Please draw the last wheel of the turtle's fine gear train. It turns the output shaft at 40 rpm and passes up to 15 mN m when the legs are held still.

Its pinion is of acetal and has 10 teeth of module 0.5, 20° pressure angle and a profile shift of +0.25. The pinion's axis is 11.5 mm away, and the ratio must be 3.6. Measured left from the gearbox's middle, the pinion's free teeth run from 8.8 to 12.7, but a wheel on the pinion's own shaft fills the space up to 8.8.

The shaft has a shoulder at 9.5, and beyond it a knurled steel stub of 1.5 mm. A loose gear on the same shaft ends at 9.3. On the outside, a socket on the stub begins at 12.4. The inner meshes are greased. We need 200,000 a year.

A ratio of 3.6 on 10 teeth gives 36 teeth, and module 0.5 then puts the axes 0.5 × 46/2 = 11.5 mm apart. The pinion's shift of +0.25 has to be given back here, so the wheel gets −0.25 and comes out 18.75 mm across.

Stalled, the teeth carry 15/9 = 1.7 N over a 1.8 mm face. Moulded acetal takes that easily and, with the grease, runs well on the acetal pinion.

The teeth lie from 10.4 to 12.2, well within the pinion's and 1.6 mm clear of the wheel beside it. A 5 mm hub fills the 0.9 mm back to the shaft's shoulder. It sets the wheel's place when it is pressed on, lengthens the grip to 2.7 mm, and gives the loose gear a face to run against. The bore is 1.47 mm, so it is tight on the stub even before the knurl bites.

The model, in FreeCAD:

```python
"""Output wheel. z points left from the inner face of the teeth, which lies 10.4 mm left of the gearbox's middle."""

import FreeCAD as App
import Part
from FreeCAD import Vector
from math import acos, cos, degrees, pi, radians, sin, tan

PLAY = 0.2                  # running fits
SHAFT_GRIP = 0.03
WHEEL_TEETH = (0.5, 36, -0.25)
PRESSURE_ANGLE = 20
THINNING = 0.06                     # of a module, off each tooth
STUB_D = 1.5
WHEEL_WIDTH = 1.8
RED_AT = 3.4
OUTPUT_WHEEL_AT = 10.4
RED_LENGTH = 5.9
HUB_D = 5.0
OUTPUT_SHOULDER_AT = RED_AT + RED_LENGTH + PLAY


def polar(r, angle):
    return Vector(r * cos(radians(angle)), r * sin(radians(angle)), 0)


def teeth(module, count, shift):
    """An involute spur wheel with one tooth on +x; each flank is one arc through three points of the involute."""
    alpha = radians(PRESSURE_ANGLE)
    pitch = module * count / 2
    base, root = pitch * cos(alpha), pitch - module * (1.25 - shift)
    tip = pitch + module * (1 + shift - (0.05 if count < 10 else 0))      # a pinion of fewer than 10 teeth is topped, to keep a land
    half = module * (pi / 2 + 2 * shift * tan(alpha) - THINNING) / 2 / pitch + tan(alpha) - alpha
    start = max(base, root)
    flank = [(r, degrees(half - tan(acos(base / r)) + acos(base / r))) for r in (start, start + 0.45 * (tip - start), tip)]
    edges = []
    for k in range(count):
        middle, foot = 360 * k / count, flank[0][1]
        rising = [polar(r, middle - a) for r, a in flank]
        falling = [polar(r, middle + a) for r, a in flank[::-1]]
        edges += [Part.Arc(*rising).toShape(), Part.LineSegment(rising[-1], falling[0]).toShape(), Part.Arc(*falling).toShape()]
        gap = [falling[-1], polar(start, middle + 360 / count - foot)]
        if root < start:
            gap[1:1] = [polar(root, middle + foot), polar(root, middle + 360 / count - foot)]
        edges += [Part.LineSegment(a, b).toShape() for a, b in zip(gap, gap[1:])]
    return Part.Face(Part.Wire(edges))


hub = OUTPUT_WHEEL_AT - OUTPUT_SHOULDER_AT
gear = teeth(*WHEEL_TEETH).extrude(Vector(0, 0, WHEEL_WIDTH))
gear = gear.fuse(Part.makeCylinder(HUB_D / 2, hub, Vector(0, 0, -hub))).removeSplitter()
gear = gear.cut(Part.makeCylinder((STUB_D - SHAFT_GRIP) / 2, hub + WHEEL_WIDTH, Vector(0, 0, -hub))).removeSplitter()

result = gear
Part.show(result)
```
